- Four of these press a photomask gently onto its seats when the box's cover is closed; 20,000 a year.
- Datum: the inner face of the cover's top, which is 2.2 mm thick.
- Hole in the top: 2.2 mm in diameter for the first 1.2 mm, then 3 mm in diameter for the outer 1 mm. Nothing may stand proud outside, and no dust may pass.
- The glass lies 4.95 mm below the datum. Under load this gap can grow by about 0.25 mm.
- Push on the glass: 1 to 3 N each, over that whole range.
- It must not mark the glass or give off vapour. It is washed at 50 °C, fitted by hand without glue, and replaceable.

A gap that varies by 0.25 mm needs a soft piece with plenty of travel. Fluoroelastomer of 70 Shore A is compression moulded, then post-cured and washed so that it neither sets nor marks the glass.

The free tip is 5.75 mm below the cover's inner face, so the glass squeezes it by 0.8 mm, and still by 0.55 mm when the gap grows. A plain 4.5 mm column would push with about 11 N. A cone narrowing to 0.5 mm over 4 mm should give about 2.4 N, falling to about 1.6 N; both are to be tested.

The 4.5 mm shoulder bears on the cover's inner face. The neck is 2.4 mm across in a 2.2 mm hole, which seals it. The 3 mm head snaps through and lies flush in its recess; its chamfered end leads it in. The mould parts at the shoulder, away from the neck and tip, so no flash touches the seal or the glass.

CAD program (CadQuery, mm):

```python
"""Retainer. Its head snaps through the cover's top, and its neck seals the hole; the soft cone is drawn free, and the mask squeezes it."""

import math

import cadquery as cq

MASK_T = 6.35
SEAT_Z = 16.5
HEIGHT = 30
WALL = 2.2
RETAINER_D = 3
HEAD_T, NECK_HOLE, NECK_FIT, BODY_D, CONE_L, TIP_D, TIP_R = 1, 2.2, 0.2, 4.5, 4, 0.5, 0.3
SQUEEZE = 0.8  # of each retainer by the mask, for about 2 N
CEILING = HEIGHT - WALL

neck, tip = (NECK_HOLE + NECK_FIT) / 2, SEAT_Z + MASK_T - SQUEEZE - CEILING
slope = math.atan2(CONE_L, (BODY_D - TIP_D) / 2)
trim = TIP_R * math.tan(slope / 2)  # from the tip's sharp corner to each end of its rounding

result = (
    cq.Workplane("XZ")
    .moveTo(0, tip)
    .lineTo(TIP_D / 2 - trim, tip)
    .tangentArcPoint((TIP_D / 2 + trim * math.cos(slope), tip + trim * math.sin(slope)), relative=False)
    .lineTo(BODY_D / 2, tip + CONE_L)
    .lineTo(BODY_D / 2, 0)
    .lineTo(neck, 0)
    .lineTo(neck, WALL - HEAD_T)
    .lineTo(RETAINER_D / 2, WALL - HEAD_T)
    .lineTo(RETAINER_D / 2, WALL - HEAD_T / 2)
    .lineTo(NECK_HOLE / 2, WALL)
    .lineTo(0, WALL)
    .close()
    .revolve(360, (0, 0, 0), (0, 1, 0))
)
```
